- Job: keeps a corner square where two box tubes of a combat robot's bolted frame butt at 90°. Apart from thin panels, nothing else joins the two tubes.
- Tubes: both 25.4 mm wide, with their faces flush. The datum is the point where their centre lines cross. One tube lies across it; the other ends against that tube's side, 12.7 mm short of the datum.
- Holes in the tubes for M6 screws: at the datum, 45 mm along one tube and 45 mm along the other.
- At the datum a post with a 24 mm square end presses the part against the tube.
- Room: nothing may stand out past the tubes' outer side faces, 12.7 mm from their centre lines.
- Load: the robot's weight on one corner, 540 N, in the plane of the joint.
- Indoors, with knocks and grit.
- Eight a year.

The three screw positions set an L, and a straight edge across its open side turns the L into a braced corner, so that the plate itself is stiff against racking. At eight a year a flat laser-cut plate needs no tooling, so it is 3.04 mm mild steel, tumbled and painted.

The outer edges lie 12 mm from the tubes' centre lines, which keeps them 0.7 mm inside the tubes' faces. The legs run 12 mm past the end screws, and the corners are rounded to 3 mm. The holes are 6.6 mm for M6.

If one screw takes the whole 540 N, the pressure in its hole is 540 / (6 × 3.04) = 30 MPa, far below the steel's yield. But the screw at 45 mm alone wouldn't keep the corner square, because the butting tube could pivot on it. 540 N across that tube at the datum makes 540 × 45 = 24 N m about the screw, and only clamping friction and the tube's end would resist it. So each leg has a second 6.6 mm hole, 25 mm from the datum. The more heavily loaded of the butting tube's two screws then takes 540 × 45 / 20 = 1215 N, or 67 MPa in the plate's hole, which is still far below yield. The holes leave the screws 0.6 mm of play, so the corner is set square before they are tightened. The tube that lies across is already held at the datum and at 45 mm, so the second hole in its leg stays empty.

The butting tube's designer is asked for a 6.6 mm hole to match, an 11 mm hole in the opposite wall to pass the screw's head, and an M6 × 16 button-head screw with a lock nut. In the robot's inner rails the head of a cross screw lies 27 mm from the datum, and a cap head would clear it by only 0.1 mm. The button head, 3.3 mm high, clears it by 2.8 mm, and goes in before the cross screw.
 The plate is flat, so the post's end bears squarely on it. It is also symmetrical about its diagonal, so the same piece fits left and right corners.

CAD program (build123d, mm):

```python
"""Gusset."""

from build123d import *

THIN = 3.04
M6_HOLE = 6.6
GUSSET, GUSSET_EDGE = 45, 12  # corner plates of the tail
GUSSET_SECOND = 25  # a second screw keeps the butting tube from pivoting on the one at GUSSET

near, far = -GUSSET_EDGE, GUSSET + GUSSET_EDGE
with BuildPart() as gusset:
    with BuildSketch() as outline:
        Polygon((near, near), (far, near), (far, GUSSET_EDGE), (GUSSET_EDGE, far), (near, far), align=None)
        fillet(outline.vertices(), 3)
        with Locations((0, 0), (GUSSET, 0), (0, GUSSET), (GUSSET_SECOND, 0), (0, GUSSET_SECOND)):
            Circle(M6_HOLE / 2, mode=Mode.SUBTRACT)
    extrude(amount=THIN)

result = gusset.part
```
